- The sloping rear panel of a mower's body. The engine hood hinges on it.
- Datum: the hinge axis, level and across the machine. From there the panel falls rearward at 42 degrees.
- Two butt hinges sit at ±189 mm from centre. Each has two M5 screws 30 mm apart, 17 mm down the slope from the axis.
- The side panels it closes against are ±278 mm apart at the top, lean out to ±291 mm some 75 mm down the slope, step out there to ±325 mm, and run straight from there.
- An electrical box behind sets the foot: 148 mm behind the axis and 152 mm below it.
- A radio aerial with an M6 neck needs an upright, rear-facing spot near the right-hand corner of the foot.
- Two gas struts push the open hood with 50 N each. Rain and engine warmth. 300 a year.

At 42 degrees the slope has dropped only about 133 mm by the time it is 148 mm back, and the foot lies at 152. The last 19 mm therefore turns straight down. That one fold closes the gap, stiffens the long lower edge, and gives the aerial its upright face, with a 6.6 mm hole 306 mm right of centre.

The panel is 1.5 mm DC01, like any folded cover that is welded in and painted with its neighbours. The outline is laser-cut to follow the side panels, a little short of them for the corner seams. Once those are welded, the panel is held along both sides.

The hinge screws sit close to the top edge in four 5.5 mm holes. They go through to locknuts, since the sheet is too thin for a thread.

The part in FreeCAD (millimetres):

```python
"""Body back. The origin is the machine's, not the hinge axis, which lies at y = 273.3, z = 582.3. +y is rearward, -x is right, z is up."""

import math
import FreeCAD as App
import Part
from FreeCAD import Vector

SIDES = (-1, 1)  # right, left
CLEAR = {3: 3.4, 4: 4.5, 5: 5.5, 6: 6.6, 8: 9, 10: 11, 12: 13.5}  # clearance holes
SHEET = 1.5  # body, hood and box
BODY_X, CORNER_Y, CORNER_Z = 325, -369, 426
SHOULDER_SLOPE, RIDGE_SLOPE, BACK_ANGLE, CHEEK_LEAN = 0.153, 0.13, 42, 0.24
RIDGE_Y, RIDGE_Z, RIDGE_IN, RIDGE_OUT = 277, 579, 231, 278
TAIL_Y, TAIL_Z = 421, 430
AERIAL_X = -306
AERIAL_Z = 438
HINGE_GAP = 5
HINGE_X = 189
HINGE_HOLES = 30
HINGE_HOLE_OUT = 17
SEAM_GAP = 0.1


def flipped(points):
    return [Vector(-p.x, p.y, p.z) for p in points]


def hole(centre, direction, diameter, reach=15):
    """A cutter reaching to both sides of its centre."""
    return Part.makeCylinder(diameter / 2, 2 * reach, centre - direction * reach, direction)


def shoulder(x, y):
    return Vector(x, y, CORNER_Z + SHOULDER_SLOPE * (y - CORNER_Y))


def ridge(x, y):
    return Vector(x, y, RIDGE_Z + RIDGE_SLOPE * (y - RIDGE_Y))


def back(x, down):
    """A point of the sloping back, so far down from its top edge."""
    return Vector(x, RIDGE_Y + down * math.cos(math.radians(BACK_ANGLE)), RIDGE_Z - down * math.sin(math.radians(BACK_ANGLE)))


def cheek_foot(y):
    return shoulder(RIDGE_OUT + CHEEK_LEAN * (ridge(0, y).z - shoulder(0, y).z), y)


BACK_NORMAL = Vector(0, math.sin(math.radians(BACK_ANGLE)), math.cos(math.radians(BACK_ANGLE)))
SHOULDER_END = back(0, (RIDGE_Z - shoulder(0, RIDGE_Y).z) / (BACK_NORMAL.y + SHOULDER_SLOPE * BACK_NORMAL.z)).y
TAIL = back(BODY_X, (TAIL_Y - RIDGE_Y) / BACK_NORMAL.z)
HINGE_SCREWS = [s * HINGE_X + k * HINGE_HOLES / 2 for s in SIDES for k in SIDES]


def seam(normal):
    """How far the back stays clear of its edge with a neighbouring panel."""
    return SHEET * math.tan(BACK_NORMAL.getAngle(normal) / 2) + SEAM_GAP


def trim(corners, setbacks):
    """The corners between consecutive edges, each edge moved inward by its setback."""
    lines = []
    for a, b, setback in zip(corners, corners[1:], setbacks):
        along = (b - a).normalize()
        lines.append((a + BACK_NORMAL.cross(along) * setback, along))
    return [p + u * ((q - p).cross(v).dot(BACK_NORMAL) / u.cross(v).dot(BACK_NORMAL)) for (p, u), (q, v) in zip(lines, lines[1:])]


# The sloping back, its left half from the top edge round to the tail
bend_angle = 90 - BACK_ANGLE
bend_setback = 2 * SHEET * math.tan(math.radians(bend_angle) / 2)  # inside radius = SHEET
slope = [
    back(2 - RIDGE_IN, 2),
    back(RIDGE_IN - 2, 2),
    ridge(RIDGE_IN, RIDGE_Y),
    ridge(RIDGE_OUT, RIDGE_Y),
    cheek_foot(SHOULDER_END),
    shoulder(BODY_X, SHOULDER_END),
    TAIL,
    *flipped([TAIL]),
]
setbacks = [
    0,
    0,
    seam(Vector(0, -RIDGE_SLOPE, 1)),  # ridge
    seam(Vector(1, -CHEEK_LEAN * RIDGE_SLOPE, CHEEK_LEAN)),  # wall
    seam(Vector(0, -SHOULDER_SLOPE, 1)),  # top
    seam(Vector(1, 0, 0)),  # side
    bend_setback,  # tail
]
half = trim(slope, setbacks)
outline = half + flipped(half)[::-1]
inward = BACK_NORMAL * -SHEET
plate = Part.Face(Part.makePolygon(outline + outline[:1])).extrude(inward)

# The bend
a = half[-1]
b = flipped([a])[0]
section = Part.Face(Part.makePolygon([a, b, b + inward, a + inward, a]))
bend = section.revolve(a + inward * 2, Vector(-1, 0, 0), bend_angle)

# The tail
tail = Part.makeBox(2 * a.x, SHEET, TAIL.z - bend_setback - TAIL_Z, Vector(-a.x, TAIL_Y - SHEET, TAIL_Z))

body = plate.multiFuse([bend, tail], 1e-5).removeSplitter()

cutters = [hole(back(x, HINGE_HOLE_OUT - HINGE_GAP), BACK_NORMAL, CLEAR[5]) for x in HINGE_SCREWS]
cutters.append(hole(Vector(AERIAL_X, TAIL_Y, AERIAL_Z), Vector(0, 1, 0), CLEAR[6], 3))

result = body.cut(cutters)
Part.show(result)
```
